One pawl locks a reversible ratchet in either direction; 20,000 a year. Datum: the ratchet's axis, y toward the pawl, z along the axis.

Around it is a ring with 100 tooth gaps. The tips are at radius 10 and the roots at 10.3; each gap is 0.84 of a pitch wide at the tips and 0.1 at the root. The pawl slides along x on a flat seat at y = 3.2, between a floor at z = −4.8 and a ceiling at 4.5. The corners there have 0.5 radii. The ceiling is the flange of the drive body; a notch through it, 13.2 wide about x = 0 and open outward from y = 3.7, makes room for the spring and the prongs.

A coil spring, 2.6 across, 8.8 free and 0.42 N/mm, lies along x at y = 6.6, z = 4.4. A prong holds one end at x = −2, or at +2 for the other direction, and the spring should push with about 1 N. The prongs come down to z = 4.7.

At 202 N m the teeth see 20 kN and the seat 27 kN. There is light oil, and some dirt.

Teeth 0.3 deep can't carry 20 kN in ones and twos, so ten engage at a time. Each end of the pawl copies ten of the ring's gaps, as they lie when the pawl has slid 0.9 that way and wedged. In the middle the first teeth drop 0.9 × sin 32° = 0.48, which frees them.

Each row leans 1.5 degrees inward about its first tooth. That tooth bears first and draws the pawl in; the rest come into line under load. A hump between the rows runs 0.07 to 0.15 under the ring's tips and keeps the pawl on its seat.

A trough 7 long and 2.8 wide takes half the spring. Its end stands at x = 4.4, which leaves the spring 6.4 long at 1 N. The back edges are chamfered 0.5 to clear the corners.

Such teeth suit metal injection moulding in 42CrMo4, hardened to 52 HRC. A blind core hole from below thins the middle. The end teeth bed in under heavy load.

The part in FreeCAD (millimetres):

```python
"""Pawl. Each half copies the ring's teeth as they lie when the pawl has slid to that side. The first teeth bear first and draw the pawl in;
the others come into line as the body backs off under load. The hump runs just under the ring's teeth and keeps the pawl on its seat."""

from math import cos, radians, sin
import FreeCAD as App
import Part
from FreeCAD import Vector

ROOT_FILLET = 0.5  # in the loaded corners of hardened pieces
TEETH = 100
TIP_R = 10
ROOT_R = 10.3
TEETH_HIGH = 4.5
SEAT_Y, SEAT_LOW = 3.2, -4.8  # the pawl slides between this floor and the flange
PAWL_SHIFT, PAWL_TEETH, PAWL_PLAY, PAWL_END_PLAY = 0.9, range(9, 19), 0.02, 0.1  # ten teeth wedge at either end
PAWL_LEAN = 1.5  # each row of teeth leans inward about its first tooth
HUMP_TOP, HUMP_R, CORE_D, CORE_L = 9.85, 5, 2.6, 5.5
TROUGH_L, TROUGH_W, TROUGH_Y = 7, 2.8, 6.6  # the spring lies half in it
PITCH = 360 / TEETH
PAWL_TOP = TEETH_HIGH - PAWL_END_PLAY


def tooth_points(numbers):
    """The corners of the ring's tooth gaps, counted clockwise from +Y."""
    gap = ((-0.42, TIP_R), (-0.05, ROOT_R), (0.05, ROOT_R), (0.42, TIP_R))
    return [(r * sin(radians((k + part) * PITCH)), r * cos(radians((k + part) * PITCH))) for k in numbers for part, r in gap]


gaps = tooth_points(PAWL_TEETH)
x0, y0 = gaps[0]
c, s = cos(radians(PAWL_LEAN)), sin(radians(PAWL_LEAN))
row = [(x0 + (x - x0) * c + (y - y0) * s, y0 - (x - x0) * s + (y - y0) * c) for x, y in gaps]
teeth = [(x - PAWL_SHIFT, y - PAWL_PLAY) for x, y in row]
half = [*teeth, (teeth[-1][0], SEAT_Y)]

height = PAWL_TOP - SEAT_LOW
hump = Part.makeCylinder(HUMP_R, height, Vector(0, HUMP_TOP - HUMP_R, SEAT_LOW), Vector(0, 0, 1), 180)
trough = Part.makeCylinder(TROUGH_W / 2, TROUGH_L, Vector(-TROUGH_L / 2, TROUGH_Y, PAWL_TOP), Vector(1, 0, 0))
core = Part.makeCone(CORE_D / 2, CORE_D / 2 - 0.1, CORE_L, Vector(0, TROUGH_Y, SEAT_LOW))

outline = [Vector(x, y, SEAT_LOW) for x, y in [*half[::-1], *[(-x, y) for x, y in half]]]
body = Part.Face(Part.makePolygon([*outline, outline[0]])).extrude(Vector(0, 0, height))
seat_edges = [e for e in body.Edges if e.BoundBox.YMax < SEAT_Y + 0.01 and e.BoundBox.ZLength < 0.01]
body = body.makeChamfer(ROOT_FILLET, seat_edges)

pawl = body.fuse(hump).removeSplitter().cut(trough).cut(core)

result = pawl
Part.show(result)
```
